A small solenoid must hold down the sliding plate of a robot joint's brake, and a lever is needed between them. Heights count from the deck, distances from the motor shaft's axis. The lever swings on a 2 mm pin at 37 mm, 6 mm high, with 15 mm free along the pin. The plunger presses down at 24 mm, on the same side, moves 1.3 mm and ends 11.5 mm high. The plate is a ring of 39 to 49 mm diameter round the shaft; its top must be held level at 4.5 mm against 2.6 N, and may rise by 3 mm when current fails. A 40.6 mm ratchet turns inside, 9 to 11 mm high; a circuit board lies at 17.5 mm and the solenoid's underside at 14. 6,000 a year.

With the plunger 13 mm from the pivot and the plate's centre 37 mm, the lever multiplies travel by 2.85: 1.3 mm becomes 3.7 mm there. But the raised lever slopes while the plate stays level, so the plate meets the near ends of the lever's 10 mm skids, 32 mm from the pivot. These rise just under 1.3 × 32 / 13 = 3.2 mm: enough for the 3 mm rise, but with little more than 0.1 mm to spare, so the plunger needs its full stroke. In return the plunger must hold 2.6 × 2.85 = 7.4 N.

The ratchet stands in the way, so the lever is a fork round it, with an inner radius of 22 mm that leaves 1.7 mm to the teeth. From each arm a skid 10 mm long folds down on to the plate. Two long skids on opposite sides keep the plate level, where two points would let it rock.

I stamp it from 1 mm DC01 and fold skids and ears on the same machine. At the fork's root 1.3 N × 24 mm bends an arm 5.5 mm wide with about 34 MPa, so mild steel is enough. The ears measure 14.6 mm over their outsides, 0.4 mm less than the pin's free length, and have 2.1 mm holes.

CAD program (OpenSCAD, mm):

```openscad
// Brake lever.

$fn = 192;
eps = 0.01;

DISC = 1.5;
SLIDE_AT = 3;
LEVER = 1;
LEVER_AT = 10.5;
FORK_INNER = 22;
FORK_OUTER = 27.5;
LEVER_WIDTH = 14.6;
PIVOT_X = -37;
PIVOT_AT = 6;
PIVOT_HOLE = 2.1;
EAR = 2.6;
BEND_RADIUS = 1;
SKID = 10;
SKID_RELIEF = 2;
SLIDE_TOP = SLIDE_AT + DISC;

top = LEVER_AT + LEVER;
zone = BEND_RADIUS + LEVER;
side = LEVER_WIDTH / 2;

function polar(radius, angle) = radius * [cos(angle), sin(angle)];

// Section of a right-angle bend with its leg, which reaches down to low. The leg's outside lies at x = 0.
module bend_section(low) {
    centre = [zone, top - zone];
    polygon([
        [0, low],
        for (a = [180:-5:90]) centre + polar(zone, a),
        [zone + eps, top],
        [zone + eps, LEVER_AT],
        for (a = [90:5:180]) centre + polar(BEND_RADIUS, a),
        [LEVER, low]
    ]);
}

// The flat of the lever: a fork round the ratchet, and a tail between the ears.
module lever_top() {
    heel = -SKID / 2 - SKID_RELIEF;
    tail = side - zone;
    knee = FORK_INNER + zone;
    difference() {
        union() {
            intersection() {
                circle(FORK_OUTER);
                translate([-FORK_OUTER - 1, -FORK_OUTER - 1])
                    square([FORK_OUTER + 1, 2 * FORK_OUTER + 2]);
            }
            translate([0, -FORK_OUTER])
                square([SKID / 2, 2 * FORK_OUTER]);
            translate([PIVOT_X - EAR, -tail])
                square([EAR - PIVOT_X, 2 * tail]);
        }
        circle(FORK_INNER);
        translate([heel, -knee])
            square([SKID / 2 - heel + 1, 2 * knee]);
    }
}

// Side view of an ear, with its pivot hole.
module ear_outline() {
    translate([PIVOT_X, PIVOT_AT])
        difference() {
            hull() {
                circle(EAR);
                translate([-EAR, 0])
                    square([2 * EAR, top - PIVOT_AT + 1]);
            }
            circle(PIVOT_HOLE / 2);
        }
}

// The skid and the ear on one side of the lever.
module half() {
    translate([-SKID / 2, -FORK_INNER, 0])
        rotate([90, 0, 90])
            linear_extrude(SKID)
                mirror([1, 0])
                    bend_section(SLIDE_TOP);

    intersection() {
        translate([PIVOT_X - EAR - 1, -side, 0])
            rotate([90, 0, 90])
                linear_extrude(2 * EAR + 2)
                    bend_section(PIVOT_AT - EAR - 1);
        rotate([90, 0, 0])
            linear_extrude(side + 1)
                ear_outline();
    }
}

union() {
    translate([0, 0, LEVER_AT])
        linear_extrude(LEVER)
            lever_top();
    half();
    mirror([0, 1, 0])
        half();
}
```
